Please design the frame that holds five micro servos in a robotic hand's forearm; 100 a year. Heights are from the forearm's foot, x across, y to the back.

It is gripped between heights 55 and 57.5, by 2 mm screws from below at radius 30.5: under forearm bosses at 25°, 50°, 130°, 155°, 225°, 270° and 315°, and over sleeve lugs at 25°, 155° and 270°. The bore is 69 mm above and 65.8 at the lugs.

Each servo (case 22.8 × 12.2, ear screws 27.8 apart) turns a spool in a 21.8 mm guard, its groove 14.5 mm in front of the ears. The tendons rise to a guide plate at height 106, through eyes at x ±3.5, y −17 and at x 8.5 and ±19, y −11.5. Four pull 21 N at stall, the fifth 52. The plate needs two screws at x ±10, y 6; it hooks behind their bosses, and its two legs prop the frame against the forearm's shell at the back.

Seven lead sockets, 4 × 10.2 × 18, must stay put when their leads are tugged. Air has to rise through.

Five guards side by side would need 109 mm, so I put three servos above a deck and two below. The upper seats are at y 3 and the lower at y −2.5, so the lower tendons pass in front of the upper spools.

The tendons pull upward with 4 × 21 + 52 = 136 N at stall. That presses the 2.5 mm deck against the forearm's bosses and spares the screws. Because the pull acts in front of the plates, ribs of 1.6 mm stiffen the upper one from behind, and the guide plate's legs keep its top from tipping back.

The plates are only 2 mm thick. Behind each servo ear a boss deepens this to 5.5 mm for the tapping screw.

The sockets stand in a rack behind the lower servos. Ledges under them take a tug on the leads, and a sprung catch over each keeps it down. Sintered nylon suits these catches and forms plates, deck and rack in one piece. Windows in the deck let air and leads through.

The part in FreeCAD (millimetres):

```python
"""Servo carrier. Three servos above the deck, two below it and further forward, and a rack for the leads' sockets."""

import FreeCAD as App
import Part
from FreeCAD import Vector

PLAY = 0.2
PILOT_D = 1.7
CLEAR_D = 2.3
BOSS_D = 6
CASE_L = 22.8
CASE_W = 12.2
CASE_NOSE = 6.1
EAR_PITCH = 27.8
CASE_MID = CASE_NOSE - CASE_L / 2
EAR_HOLES = [(CASE_MID + side * EAR_PITCH / 2, 0) for side in (-1, 1)]
WINDOW = (CASE_L + 0.5, CASE_W + 0.5)
LEAD_NOTCH = (0.55, 5)  # in a window's near end; with 0.25 more at the far end, the lead passes beside the case
SEAT_T = 5.5  # what an ear screw bites into
SEAM_Z = 50
LAP = 5
SCREW_CIRCLE = 30.5
CARRIER_ANGLES = (40, 135, 225, 320)
SLEEVE_ANGLES = (65, 180, 295)
PACK_TURN = -90
DECK_Z, DECK_T, DECK_R, PLATE_T = SEAM_Z + LAP, 2.5, 33.8, 2
DECK_WINDOWS = [(-15, (35, 22)), (-10.5, (54, 13)), (14, (47, 11)), (26, (32, 22))]  # y, size; the last is open to the rim, for the wrist's and the palm's lead
UPPER_Y, LOWER_Y, PLATE_TOP, PLATE_BOTTOM = 3, -2.5, 106, 15
CURL_SERVOS = {  # x, seat y, z of the output, output end up or down, side on which the tendon leaves, x in the guide
    "little": (-13.2, LOWER_Y, 38, 1, 1, -3.5), "ring": (13.2, LOWER_Y, 38, 1, -1, 3.5), "middle": (0, UPPER_Y, 92, 1, 1, 8.5),
    "index": (-17, UPPER_Y, 72, -1, -1, -19), "thumb": (17, UPPER_Y, 72, -1, 1, 19)}
GUIDE_SCREW_X = 10
RIB_T, RIB_X, RIB_BACK, WEB_X = 1.6, 8.5, 14, 4.5
RACK_Y, RACK_Z, RACK_H, RACK_FLOOR, RACK_PITCH, RACK_WALL, CATCH = 20.7, 20, 7, 1.5, 4.1, 1.4, 0.7
PLUG = (2.7, 7.9, 14)
SOCKET = (4, 10.2, 18)


def centred_box(length, width, height, x, y, z):
    """A box centred on x and y that stands on z."""
    return Part.makeBox(length, width, height, Vector(x - length / 2, y - width / 2, z))


def rounded_box(length, width, height, radius):
    """A box centred on the z axis, with its upright edges rounded."""
    box = centred_box(length, width, height, 0, 0, 0)
    return box.makeFillet(radius, [e for e in box.Edges if abs(e.CenterOfMass.z - height / 2) < 1e-6])


def prism(points, direction):
    return Part.Face(Part.makePolygon(points + points[:1])).extrude(direction)


def upright_rib(profile, x, thickness):
    """A rib with a profile of (y, z) points, centred on x."""
    return prism([Vector(x - thickness / 2, y, z) for y, z in profile], Vector(thickness, 0, 0))


def on_circle(angles, z):
    return [App.Rotation(Vector(0, 0, 1), angle).multVec(Vector(SCREW_CIRCLE, 0, z)) for angle in angles]


def servo_place(name):
    x, y, z, end, _, _ = CURL_SERVOS[name]
    turn = App.Rotation(Vector(0, 0, end), Vector(-end, 0, 0), Vector(0, -1, 0), "ZXY")
    return App.Placement(Vector(x, y, z), turn)


def servo_window():
    """The way for a servo and its lead through its seat."""
    near = CASE_MID + WINDOW[0] / 2
    case = Part.makeBox(WINDOW[0] + 0.25, WINDOW[1], SEAT_T, Vector(near - WINDOW[0] - 0.25, -WINDOW[1] / 2, -SEAT_T))
    notch = Part.makeBox(LEAD_NOTCH[0], LEAD_NOTCH[1], SEAT_T, Vector(near, -LEAD_NOTCH[1] / 2, -SEAT_T))
    return case.fuse(notch)


def rack_x(k):
    return (k - 3) * RACK_PITCH


trough, rim = SOCKET[1] + 2 * PLAY, RACK_Z + RACK_FLOOR + SOCKET[2] + 0.3

deck = Part.makeCylinder(DECK_R, DECK_T, Vector(0, 0, DECK_Z))
for y, size in DECK_WINDOWS:
    deck = deck.cut(rounded_box(size[0], size[1], DECK_T, 3).translated(Vector(0, y, DECK_Z)))
deck = deck.fuse(centred_box(2 * RIB_X + RIB_T, RIB_BACK, DECK_T, 0, RIB_BACK / 2, DECK_Z)).removeSplitter()  # joins the webs below to the ribs above
deck = deck.cut([Part.makeCylinder(CLEAR_D / 2, DECK_T, point)
                 for point in on_circle([angle - PACK_TURN for angle in CARRIER_ANGLES + SLEEVE_ANGLES], DECK_Z)])

half = [(26, DECK_Z), (26, 95), (GUIDE_SCREW_X + 4, PLATE_TOP)]
outline = half + [(-x, z) for x, z in reversed(half)]
upper_plate = prism([Vector(x, UPPER_Y, z) for x, z in outline], Vector(0, PLATE_T, 0))
slot_place = App.Placement(Vector(0, UPPER_Y + PLATE_T, DECK_Z + 7), App.Rotation(Vector(1, 0, 0), 90))
upper_plate = upper_plate.cut(rounded_box(12, 6, PLATE_T, 2).transformed(slot_place.toMatrix()))
lower_plate = Part.makeBox(43, PLATE_T, DECK_Z - PLATE_BOTTOM, Vector(-43 / 2, LOWER_Y, PLATE_BOTTOM))

solids = [upper_plate, lower_plate]
cuts = []
for side in (-1, 1):
    # web from the lower plate to the rack
    web = upright_rib([(LOWER_Y, RACK_Z), (RACK_Y - trough / 2, RACK_Z), (RACK_Y - trough / 2, RACK_Z + RACK_H),
                       (RIB_BACK, RACK_Z + RACK_H), (RIB_BACK, DECK_Z), (LOWER_Y, DECK_Z)], side * WEB_X, RIB_T)
    for z in (RACK_Z + 9, RACK_Z + 22):
        web = web.cut(Part.makeCylinder(4.5, RIB_T, Vector(side * WEB_X - RIB_T / 2, 6.5, z), Vector(1, 0, 0)))
    solids.append(web)
    # rib behind the upper plate
    foot = UPPER_Y + SEAT_T
    solids.append(upright_rib([(UPPER_Y, DECK_Z), (RIB_BACK, DECK_Z), (RIB_BACK, PLATE_TOP - 25), (foot, PLATE_TOP - 4),
                               (foot, PLATE_TOP), (UPPER_Y, PLATE_TOP)], side * RIB_X, RIB_T))

for x in (-GUIDE_SCREW_X, GUIDE_SCREW_X):
    solids.append(centred_box(BOSS_D, BOSS_D, 7.5, x, UPPER_Y + BOSS_D / 2, PLATE_TOP - 7.5))
    cuts.append(Part.makeCylinder(PILOT_D / 2, 6, Vector(x, UPPER_Y + BOSS_D / 2, PLATE_TOP - 6)))

for name in CURL_SERVOS:
    place = servo_place(name).toMatrix()
    for x, y in EAR_HOLES:
        solids.append(centred_box(4.4, BOSS_D, SEAT_T, x, y, -SEAT_T).transformed(place))
        cuts.append(Part.makeCylinder(PILOT_D / 2, SEAT_T + 1, Vector(x, y, -SEAT_T - 1)).transformed(place))
    cuts.append(servo_window().transformed(place))

# the sockets stand on two ledges, which take a pull on their leads
solids.append(centred_box(7 * RACK_PITCH + 2 * RACK_WALL, trough + 2 * RACK_WALL, RACK_H, 0, RACK_Y, RACK_Z))
cuts.append(centred_box(7 * RACK_PITCH, PLUG[1], RACK_H, 0, RACK_Y, RACK_Z))
cuts.append(centred_box(7 * RACK_PITCH, trough, RACK_H, 0, RACK_Y, RACK_Z + RACK_FLOOR))

for k in range(7):  # a catch over each socket's rim
    root = RACK_Z + RACK_H - rim
    profile = [(0, root), (RACK_WALL, root), (RACK_WALL, 2), (0.4, 2), (-CATCH - PLAY, 0.3), (-CATCH - PLAY, 0), (0, 0)]
    solids.append(upright_rib([(RACK_Y + trough / 2 + y, rim + z) for y, z in profile], rack_x(k), RACK_PITCH - 0.8))

result = deck.multiFuse(solids).removeSplitter().cut(cuts).removeSplitter()
Part.show(result)
```
